- Upper half of a quadcopter's bumper cage; also the payload's stand.
- Datum: floor under the craft's centre; z up, nose -y. Sizes in mm.
- Lower half: sixteen upright spring claws, 2.4 wide, from z 24.3, at (±89, ±19), (±86.3, ±58.0), (±54.9, ±85.9), (±24, ±87). Each hooks inward 0.5, 7.5 up.
- Propellers: 76 across, near (±45, ±41), hubs up to z 35. They need free air.
- Fuselage lid: four seats at (±9.8, ±9, 26.9). Circuit board above: underside z 49.6, same four places. Both take 1.4 mm screws, 3 deep.
- Battery cell between these places: 15 x 58 x 6, underside z 40.6, on 1 mm tape.
- Two sensor boards, 12.7 x 15.5, upright on 1 mm tape at the front posts near x ±55; holes 2.2, 7.62 apart.
- Fingers reach the flight battery from the rear.
- Bumps 0.06 J; payload 3 N. 20 a year.

An open lattice with hollow posts suits powder printing in PA12, which needs no mould at this volume.

A 2.6 x 1.6 mm rail takes the bumps, except at the two front sensors, which stand out past it. Above the rotors lie ribs only 1.4 and 1.9 mm wide, with an open hexagon over each hub, so little air is blocked. They rise as a shallow dome and clear the hubs. The rear rail is left out for the hand.

The posts are 3.4 x 4.4 mm. Their 2.8 mm pockets leave side walls of 0.8 mm. A window in each post gives the claw its sill, lets loose powder out, and lets a thin tool press the claw back.

Four columns join lid, centre plate and circuit board, so the payload hardly loads the thin ribs. They are 3.6 mm thick, thickening to 4.8 mm under the plate, and stand 16 mm apart inside for the 15 mm cell. Their 1.1 mm pilots are drilled.

Flat seats with two 1.8 mm pegs locate the front sensors.

The model, in FreeCAD:

```python
"""Upper guard."""

import math
import FreeCAD as App
import Part
from FreeCAD import Vector

CORNERS = [(-1, -1), (1, -1), (1, 1), (-1, 1)]  # front left, front right, rear right, rear left, as seen from ahead
THIN = 0.8  # least sintered wall
RIM_Z = 19.6
SHOULDER_ROWS = [(RIM_Z, 0, 0.2, 0), (21.3, 0.2, 0.7, 0.1), (22.9, 1.3, 2.8, 0.3)]  # the top cover, up to its crease
CROWN_ROWS = [SHOULDER_ROWS[-1], (24.5, 2.7, 9.5, 0.7), (25.7, 6, 20, 2.5)]
SCREW_D = 1.4
SCREW_L = 4
PILOT_D = 1.1
PILOT_H = SCREW_L - 0.3  # under a board or cover of 1 mm
BEND_X, BEND_Y = 45, 43  # centre of the rails' corners
UPPER_R, UPPER_Z, UPPER_W, RAIL_H = 44.3, 34.2, 2.6, 1.6
LOWER_Z = 23.5
POST_R, POST_W, POST_T, POST_CORNER = 44, 4.4, 3.4, 1
SIDE_POST_Y, END_POST_X, CORNER_POSTS = 19, 24, (20, 77)
POST_Z = LOWER_Z + RAIL_H / 2
POCKET_W, POCKET_IN, POCKET_OUT, POCKET_H = 2.8, -0.9, 0.75, 9.5  # in each post, open at its foot and through a window toward the rotor
CLAW_H = 7.5
CLAW_ROOM = 0.25  # between the barb and the sill, so that every claw drops in
SEAT_T, SEAT_TOP, PEG_D, PEG_H = 0.9, 5.1, 1.8, 2  # a flat seat with two pegs behind each front sensor
RIB, MAIN_RIB, RIB_H, RIB_BLEND = 1.4, 1.9, 1.3, 1
PLATE_R, PANEL_R, PLATE_TOP = 24.2, 21, 39.6
COLUMN_X = 9.8
COLUMN_Y = 9
COLUMN_D = 3.6
COLUMN_ROOT_D = 4.8
COLUMNS = [(sx * COLUMN_X, sy * COLUMN_Y) for sx, sy in CORNERS]
CROWN_Z = CROWN_ROWS[-1][0]
COLUMN_Z = CROWN_Z + 1.2  # the columns stand on bosses, which sink their screws' heads in the cover
DOME = [(45, 34.1), (36, 36.3), (19.8, 37.4), (1.5, 38.5)]  # corner radius and height of the lattice's middle
KNOTS = {"a": (55, 25.4), "b": (64.8, 42.8), "c": (54.5, 60.4), "d": (34.5, 60.4), "e": (25.8, 42.5), "f": (34.6, 25.2), "g": (26.4, 15.6), "h": (17.6, 30.7), "spine": (34.6, 0)}
WAIST = (71.7, 6, UPPER_Z)
SPOKE_ANGLE = 53.5
PITCH = 2.54
TAPE_T, CUSHION_T = 1, 3
CELL_H = 6
CELL_Z = PLATE_TOP + TAPE_T
CARRIER_Z = CELL_Z + CELL_H + CUSHION_T
SENSOR_L = 15.5
SENSOR_HOLE_X = 1.5 * PITCH
SENSOR_HOLE_Y = -5.3
SENSOR_TAPE = (12.4, 12.5)
FRONT_SENSOR_Z = 28.8
FRONT_SENSOR_SHIFT = 1.5


def polar(radius, angle, centre=(0, 0), z=0):
    return Vector(centre[0] + radius * math.cos(math.radians(angle)), centre[1] + radius * math.sin(math.radians(angle)), z)


def drill_point(diameter):
    return diameter / 2 / math.tan(math.radians(59))


def rounded_rectangle(width, height, radius, x=0, z=0):
    """A level outline, centred on (x, 0, z)."""
    dx, dy = width / 2 - radius, height / 2 - radius
    arcs = [Part.makeCircle(radius, Vector(x + sx * dx, sy * dy, z), Vector(0, 0, 1), angle, angle + 90)
            for sx, sy, angle in ((1, 1, 0), (-1, 1, 90), (-1, -1, 180), (1, -1, 270))]
    edges = []
    for arc, following in zip(arcs, arcs[1:] + arcs[:1]):
        edges += [arc, Part.makeLine(arc.Vertexes[-1].Point, following.Vertexes[0].Point)]
    return Part.Wire(edges)


def hexagon(radius, z, height):
    """A hexagonal plate with a corner on the x axis."""
    outline = Part.makePolygon([polar(radius, 60 * (i % 6), z=z) for i in range(7)])
    return Part.Face(outline).extrude(Vector(0, 0, height))


def bar_section(start, way, width, height):
    """A rounded section at start, square to a way that isn't upright."""
    across = Vector(0, 0, 1).cross(way)
    section = Part.Face(rounded_rectangle(width, height, 0.3 * min(width, height)))
    section.Placement = App.Placement(start, App.Rotation(across, way.cross(across), way, "ZXY"))
    return section


def bar(start, end, width, height):
    """A straight rib with a rounded section."""
    way = end - start
    return bar_section(start, way, width, height).extrude(way)


def upright_rib(start, end, width, height):
    """A straight rib with upright sides and square ends, from the level of its ends up."""
    side = (end - start).cross(Vector(0, 0, 1)).normalize() * (width / 2)
    outline = Part.makePolygon([start + side, end + side, end - side, start - side, start + side])
    return Part.Face(outline).extrude(Vector(0, 0, height))


def pilot_hole(depth):
    """The drilled and countersunk hole for a screw that forms its own thread, along z."""
    points = [(0, 0), (SCREW_D / 2 + 0.05, 0), (PILOT_D / 2, 0.2), (PILOT_D / 2, depth), (0, depth + drill_point(PILOT_D)), (0, 0)]
    profile = Part.Face(Part.makePolygon([Vector(x, 0, z) for x, z in points]))
    return profile.revolve(Vector(0, 0, 0), Vector(0, 0, 1), 360)


def post_places():
    """The posts of one quarter, each with x pointing out of the guard."""
    centre = (BEND_X, BEND_Y)
    spots = [(Vector(BEND_X + POST_R, SIDE_POST_Y, POST_Z), 0), *[(polar(POST_R, angle, centre, POST_Z), angle) for angle in CORNER_POSTS],
             (Vector(END_POST_X, BEND_Y + POST_R, POST_Z), 90)]
    return [App.Placement(spot, App.Rotation(Vector(0, 0, 1), angle)) for spot, angle in spots]


def rail(radius, z, start_y):
    """A quarter of a rail, from the side round the corner to the end post."""
    bend_start = Vector(BEND_X + radius, BEND_Y, z)
    bend = bar_section(bend_start, Vector(0, 1, 0), UPPER_W, RAIL_H).revolve(Vector(BEND_X, BEND_Y, z), Vector(0, 0, 1), 90)
    return [bar(Vector(BEND_X + radius, start_y, z), bend_start, UPPER_W, RAIL_H),
            bend,
            bar(Vector(BEND_X, BEND_Y + radius, z), Vector(END_POST_X - 1.5, BEND_Y + radius, z), UPPER_W, RAIL_H)]


def post_pocket():
    """The room for a claw, with its lead-in and the window that powder leaves by and the claw is pressed back through. x points out of the guard."""
    sections = [rounded_rectangle(POCKET_OUT - POCKET_IN + 2 * lead, POCKET_W + 2 * lead, 0.3 + lead, (POCKET_IN + POCKET_OUT) / 2, z)
                for z, lead in ((0, 0.3), (0.5, 0), (POCKET_H, 0))]
    room = Part.makeLoft(sections, True, True)
    length, height = POST_T / 2 + 0.2, POCKET_H - CLAW_H + CLAW_ROOM
    window = Part.makeBox(length, POCKET_W, height, Vector(-length, -POCKET_W / 2, POCKET_H - height))
    return room.fuse(window).removeSplitter()


def sensor_peg():
    """Stands on a seat, and ends inside one of the sensor board's mounting holes."""
    peg = Part.makeCylinder(PEG_D / 2, PEG_H)
    return peg.makeChamfer(0.3, [edge for edge in peg.Edges if edge.CenterOfMass.z > PEG_H - 0.01])


def sensor_holes():
    return [(x, SENSOR_HOLE_Y) for x in (-SENSOR_HOLE_X, SENSOR_HOLE_X)]


def column_ends():
    """The mouths of the columns' screw holes, each with z pointing inward."""
    return [App.Placement(Vector(x, y, z), App.Rotation(Vector(1, 0, 0), turn)) for z, turn in ((COLUMN_Z, 0), (CARRIER_Z, 180)) for x, y in COLUMNS]


def lattice_plan():
    """One quarter of the honeycomb, as upright walls."""
    centre, hy = (BEND_X, BEND_Y), KNOTS["h"][1]
    ends = {knot: Vector(x, y, 0) for knot, (x, y) in KNOTS.items()}
    ends.update({"side": polar(UPPER_R, 0, centre), "corner": polar(UPPER_R, SPOKE_ANGLE, centre), "post": Vector(END_POST_X, BEND_Y + POST_R, 0), "middle": Vector(0, hy, 0),
                 "plate": polar(PLATE_R - 2, 60), "plate tip": Vector(PLATE_R - 2, 0, 0)})
    ribs = [("a", "b"), ("b", "c"), ("c", "d"), ("e", "f"), ("f", "a"), ("f", "g"), ("g", "h"), ("g", "spine"), ("b", "side"), ("c", "corner"), ("h", "middle")]
    main_ribs = [("post", "d"), ("d", "e"), ("e", "h"), ("h", "plate"), ("spine", "plate tip")]
    walls = [upright_rib(ends[start], ends[end], width, PLATE_TOP) for pairs, width in ((ribs, RIB), (main_ribs, MAIN_RIB)) for start, end in pairs]
    # round the two knots that have an open side
    walls += [Part.makeCylinder(RIB / 2, PLATE_TOP, ends["a"]), Part.makeCylinder(MAIN_RIB / 2, PLATE_TOP, ends["spine"])]
    lattice = walls[0].multiFuse(walls[1:]).removeSplitter()
    middle = Vector(0, 0, PLATE_TOP / 2)
    corners = [edge for edge in lattice.Edges
               if any(RIB / 2 + 0.02 < (edge.CenterOfMass - ends[knot] - middle).Length < MAIN_RIB for knot in "bcdefgh")]
    lattice = lattice.makeFillet(RIB_BLEND, corners)
    return lattice.common(Part.makeBox(2 * (BEND_X + UPPER_R), 2 * (BEND_Y + UPPER_R), PLATE_TOP))


def dome(rise):
    """The shallow dome that the lattice lies on, from the floor up."""
    outlines = [rounded_rectangle(2 * (BEND_X + radius), 2 * (BEND_Y + radius), radius, z=z + rise) for radius, z in [(DOME[0][0], -rise), *DOME]]
    return Part.makeLoft(outlines, True, True)


def front_sensor_place(sx):
    """A front sensor on the flat of a corner post, with its wire holes at the top."""
    angle = CORNER_POSTS[1]
    spot = polar(POST_R + POST_T / 2 + TAPE_T, angle, (BEND_X, BEND_Y), FRONT_SENSOR_Z) + polar(FRONT_SENSOR_SHIFT, angle - 90)
    turn = App.Rotation(Vector(0, 0, 1), sx * (90 - angle)) * App.Rotation(Vector(1, 0, 0), 90)
    return App.Placement(Vector(sx * spot.x, -spot.y, spot.z), turn)


crown, (wx, wy, wz) = DOME[-1][1], WAIST
lattice = lattice_plan().common(dome(RIB_H / 2)).cut(dome(-RIB_H / 2))

pieces = rail(UPPER_R, UPPER_Z, SIDE_POST_Y)
post = Part.Face(rounded_rectangle(POST_T, POST_W, POST_CORNER)).extrude(Vector(0, 0, UPPER_Z + RAIL_H / 2 + 0.1 - POST_Z))
pieces += [post.transformed(place.toMatrix()) for place in post_places()]

# the rail draws in between the side posts
waist_z, waist_h = wz - RAIL_H / 2, RAIL_H - 0.05
waist = Vector(wx, wy, waist_z)
pieces += [upright_rib(waist, Vector(BEND_X + POST_R, SIDE_POST_Y, waist_z), UPPER_W, waist_h),
           upright_rib(Vector(wx, 0, waist_z), waist, UPPER_W, waist_h),
           Part.makeCylinder(UPPER_W / 2, waist_h, waist)]
pieces.append(bar(Vector(*WAIST), Vector(*KNOTS["a"], crown - 0.6), RIB - 0.05, RIB_H - 0.1))

part = lattice.multiFuse(pieces)
pocket = post_pocket()
part = part.cut([pocket.transformed(place.toMatrix()) for place in post_places()])
part = part.fuse(part.mirror(Vector(0, 0, 0), Vector(0, 1, 0)))
part = part.fuse(bar(Vector(wx, 0, wz), Vector(*KNOTS["spine"], crown - 0.02), MAIN_RIB + 0.1, RIB_H))
part = part.fuse(part.mirror(Vector(0, 0, 0), Vector(1, 0, 0)))

# front rail; the rear stays open for the flight pack
front_rail = bar(Vector(-END_POST_X + 1.5, -BEND_Y - UPPER_R, UPPER_Z), Vector(END_POST_X - 1.5, -BEND_Y - UPPER_R, UPPER_Z), UPPER_W, RAIL_H)
part = part.multiFuse([front_rail, hexagon(PLATE_R, crown - 0.9, 1.7), hexagon(PANEL_R, crown, PLATE_TOP - crown)])
part = part.cut(hexagon(PANEL_R - 1, PLATE_TOP - THIN - 2, 2))  # hollow underneath

# ribs from the columns to the rim
under = PLATE_TOP - THIN
pieces = []
for side in (-1, 1):
    length = math.sqrt(3) * PANEL_R
    pieces.append(Part.makeBox(1, length, 1.1, Vector(side * COLUMN_X - 0.5, -length / 2, under - 1.1)))
    length = 2 * (PANEL_R - COLUMN_Y / math.sqrt(3))
    pieces.append(Part.makeBox(length, 1, 1.1, Vector(-length / 2, side * COLUMN_Y - 0.5, under - 1.1)))
for x, y in COLUMNS:
    pieces.append(Part.makeCone(COLUMN_D / 2, COLUMN_ROOT_D / 2, under - COLUMN_Z, Vector(x, y, COLUMN_Z)))
    pieces.append(Part.makeCylinder(COLUMN_D / 2, CARRIER_Z - under, Vector(x, y, under)))
part = part.multiFuse(pieces)
hole = pilot_hole(PILOT_H)
part = part.cut([hole.transformed(place.toMatrix()) for place in column_ends()])

pieces = []
for sx in (-1, 1):
    place = front_sensor_place(sx) * App.Placement(Vector(0, 0, -TAPE_T), App.Rotation())
    seat = Part.makeBox(SENSOR_TAPE[0], SEAT_TOP + SENSOR_L / 2, SEAT_T, Vector(-SENSOR_TAPE[0] / 2, -SENSOR_L / 2, -SEAT_T))
    pieces.append(seat.transformed(place.toMatrix()))
    for x, y in sensor_holes():
        peg_place = place * App.Placement(Vector(x, y, 0), App.Rotation())
        pieces.append(sensor_peg().transformed(peg_place.toMatrix()))
part = part.multiFuse(pieces)

result = part.removeSplitter()
Part.show(result)
```
